- Encloses a small three-phase motor, holds its stator and upper bearing, and carries a terminal box. Heights are from the joint at its lower rim.
- Motor seat below: spigot 93.96 h7, 3 mm high; two tapped M6 holes at x = ±57.
- Stator core: 88.06 mm across, from 30 to 75. Its end turns fill radii 25 to 37 and reach 95.
- Rotor gap: 0.3 mm, so stator and bearing must share an axis.
- Upper bearing: 30 mm outside, 9 wide, from 88, with a 1.5 mm wave washer above.
- Terminal box: back 58 × 96 mm, upright, within 55 mm of the axis. From its centre, M4 screws at (±20.5, ±17), an earth screw at (17, −29), and leads through a grommet with a 14 mm rim at (0, −32).
- Top no higher than 125 mm.
- 2.2 N·m at starting; about 53 W of heat; coolant splash.
- Yearly need: 6,000.

The 0.3 mm rotor gap governs this part. The recess for the spigot, the 88 mm stator seat and the 30 mm bearing pocket all open downward, so one chucking bores all three on one axis.

It is sand-cast in grey iron, mouth down, with 2° of draft outside. The wall round the stator goes from 5.4 mm at the bottom of the seat to 3.8 mm at the top, and carries heat straight out of the core. A 3 mm shoulder stops the core at 75 mm.

The bearing's boss hangs from the roof and reaches 8 mm down inside the end turns, with 4 mm round it. That keeps the height to 108 mm.

The box gets a milled flat, blended into the round wall. At the screws the flat has more than 10 mm of iron behind it, so the M4 holes stay blind. The lead hole is 18 mm, to clear the grommet's rim.

The model, in build123d:

```python
"""Motor housing, modelled from its lower rim. SEAM_Z, STACK_Z and UPPER_BEARING_Z alone are heights from the pump's underside, 222 mm below the rim."""

from functools import cache
from math import cos, radians, sin, tan
from build123d import *

UP = (Align.CENTER, Align.CENTER, Align.MIN)
DOWN = (Align.CENTER, Align.CENTER, Align.MAX)
POCKET_DRAFT = 1.5
PIN_DRAFT = 3
PITCH = {4: 0.7, 5: 0.8, 6: 1}
CLEAR = {4: 4.5, 5: 5.5, 6: 6.6}
EDGE_BREAK = 0.4  # on the cut edges that a hand meets
SEAM_Z = 222
SEAT_D = 105
SPIGOT_D = 94
SPIGOT_H = 3
BOSS_D = 42
EAR_X, EAR_TIP, EAR_ROOT, EAR_W, EAR_ROOT_W = 57, 64.5, 47, 25, 33
UPPER_BEARING, UPPER_BEARING_Z = (10, 30, 9), 310  # 6200, ISO 15
WAVE_H = 1.5
STACK_Z = 252
STACK_H = 45
STATOR_D = 88
HOUSING_H, BAND_H, HOUSING_D, HOUSING_DRAFT = 108, 12, 100, 2
CROWN_R, CROWN_H = 37, 104.3
EAR_Z, EAR_SEAT, EAR_SPOT = 1.5, 11, 12.5
ROOM_D, ROOM_H, RELIEF_D = 82, 101.5, 25
STATOR_STOP = STACK_Z + STACK_H - SEAM_Z
POCKET_Z = UPPER_BEARING_Z - SEAM_Z - 1
POCKET_TOP = UPPER_BEARING_Z + UPPER_BEARING[2] + WAVE_H - SEAM_Z
PAD_Y, PAD_Z, PAD_W, PAD_BLEND = -51.8, 51, 60, 10
PAD = Plane((0, PAD_Y, PAD_Z), (1, 0, 0), (0, -cos(radians(HOUSING_DRAFT)), sin(radians(HOUSING_DRAFT))))
PAD_THREAD, PAD_DRILLED, LEAD_HOLE = 8.6, 10, 18
BOX_L = 96
BASE_SCREWS = [(i * 20.5, j * 17) for i in (-1, 1) for j in (-1, 1)]
LEAD_AT = (0, -32)
EARTH_AT = (17, -29)
PAD_SCREWS = [*BASE_SCREWS, EARTH_AT]  # the earth screw passes the base and threads into the housing


def lean(length, angle):
    return length * tan(radians(angle))


def housing_r(z):
    return HOUSING_D / 2 - lean(z - BAND_H, HOUSING_DRAFT)


EARS = [(-EAR_X, 0), (EAR_X, 0)]


def turned(*corners):
    """A solid of revolution about z, from corners (r, z) or (r, z, rounding)."""
    with BuildPart() as part:
        with BuildSketch(Plane.XZ) as section:
            with BuildLine():
                Polyline(*[c[:2] for c in corners], close=True)
            make_face()
            for r, z, radius in (c for c in corners if len(c) == 3):
                fillet(section.vertices().sort_by_distance((r, z, 0))[0], radius)
        revolve(axis=Axis.Z)
    return part.part


def countersunk(d, depth):
    """A hole along -z whose mouth is broken."""
    return turned((0, 1), (0, -depth), (d / 2, -depth), (d / 2, -EDGE_BREAK), (d / 2 + EDGE_BREAK + 1, 1))


def eared(d):
    """A circle with the two ears for the housing screws."""
    with BuildSketch() as outline:
        Circle(d / 2)
        with PolarLocations(0, 2):
            Polygon((EAR_ROOT, -EAR_ROOT_W / 2), (EAR_TIP, -EAR_W / 2), (EAR_TIP, EAR_W / 2), (EAR_ROOT, EAR_ROOT_W / 2), align=None)
        fillet(outline.vertices(), 4)
    return outline.sketch


def pad(face):
    """The housing's flat for the terminal box, blended into the wall and drafted with it."""
    top, y = PAD_Z + BOX_L / 2, PAD_Y - face - lean(PAD_Z - EAR_Z, HOUSING_DRAFT)
    with BuildPart() as wall:
        with BuildSketch(Plane.XY.offset(EAR_Z)) as outline:
            Circle(housing_r(EAR_Z))
            Rectangle(PAD_W, -y, align=(Align.CENTER, Align.MAX))
            fillet(outline.vertices().filter_by(lambda v: y + 1 < v.Y < -1), PAD_BLEND)
        extrude(amount=top - EAR_Z, taper=HOUSING_DRAFT)
    return wall.part


@cache
def housing_outside(stock=0):
    """The housing's cast outside, solid; stock lies on rim and pad."""
    top = PAD_Z + BOX_L / 2
    with BuildPart() as housing:
        add(pad(stock))
        with BuildSketch(Plane.XZ):
            with BuildLine():
                Polyline((0, HOUSING_H), (0, top), (housing_r(top) - 0.3, top))
                crown = TangentArc((0, HOUSING_H), (CROWN_R, CROWN_H), tangent=(1, 0))
                TangentArc(crown @ 1, (housing_r(top) - 0.3, top), tangent=crown % 1)
            make_face()
        revolve(axis=Axis.Z)
        add(turned((0, -stock), (SEAT_D / 2 - lean(EAR_Z + stock, HOUSING_DRAFT), -stock), (SEAT_D / 2, EAR_Z), (0, EAR_Z)))
        with BuildSketch(Plane.XY.offset(EAR_Z)):
            add(eared(SEAT_D))
        band = extrude(amount=BAND_H - EAR_Z, taper=HOUSING_DRAFT, mode=Mode.PRIVATE)
        add(band.fillet(1.8, band.edges().group_by(Axis.Z)[-1]))
    return housing.part


def housing_room():
    """The housing's cast inside, with the upper bearing's boss hanging from the roof."""
    def wall(z):
        return ROOM_D / 2 + lean(STATOR_STOP - z, POCKET_DRAFT)

    low = POCKET_Z - 1.5
    draft = lean(ROOM_H - low, PIN_DRAFT)
    return turned((0, -5), (wall(-5), -5), (wall(ROOM_H), ROOM_H, 6), (BOSS_D / 2, ROOM_H, 3), (BOSS_D / 2 - draft, low),
                  (RELIEF_D / 2 + draft, low), (RELIEF_D / 2, ROOM_H, 2), (0, ROOM_H))


recess, seat, pocket, lead = SPIGOT_D / 2, STATOR_D / 2, UPPER_BEARING[1] / 2, STACK_Z - SEAM_Z
with BuildPart() as housing:
    add(housing_outside())
    chamfer([*housing.edges().group_by(Axis.Z)[0], *housing.faces().sort_by(Axis.Y)[0].edges()], EDGE_BREAK)  # rim and pad
    add(housing_room(), mode=Mode.SUBTRACT)
    add(turned((0, 0), (recess + 0.5, 0), (recess, 0.5), (recess, SPIGOT_H + 0.5), (seat + 0.5, SPIGOT_H + 0.5), (seat + 0.5, lead - 2), (seat, lead),
               (seat, STATOR_STOP), (BOSS_D / 2 + 1, STATOR_STOP), (BOSS_D / 2 + 1, POCKET_Z), (pocket + 0.5, POCKET_Z), (pocket, POCKET_Z + 0.5),
               (pocket, POCKET_TOP), (0, POCKET_TOP)), mode=Mode.SUBTRACT)
    with Locations(*EARS):
        Cylinder(CLEAR[6] / 2, BAND_H, align=UP, mode=Mode.SUBTRACT)
    with Locations(*[(x, y, EAR_SEAT) for x, y in EARS]):  # spot faces
        Cylinder(EAR_SPOT / 2, 3, align=UP, mode=Mode.SUBTRACT)
    with Locations(PAD):
        with Locations(LEAD_AT):
            add(countersunk(LEAD_HOLE, 15), mode=Mode.SUBTRACT)
        with Locations(*PAD_SCREWS):
            Cylinder(4 / 2, PAD_THREAD, align=DOWN, mode=Mode.SUBTRACT)
            Cylinder((4 - PITCH[4]) / 2, PAD_DRILLED, align=DOWN, mode=Mode.SUBTRACT)

result = housing.part
```
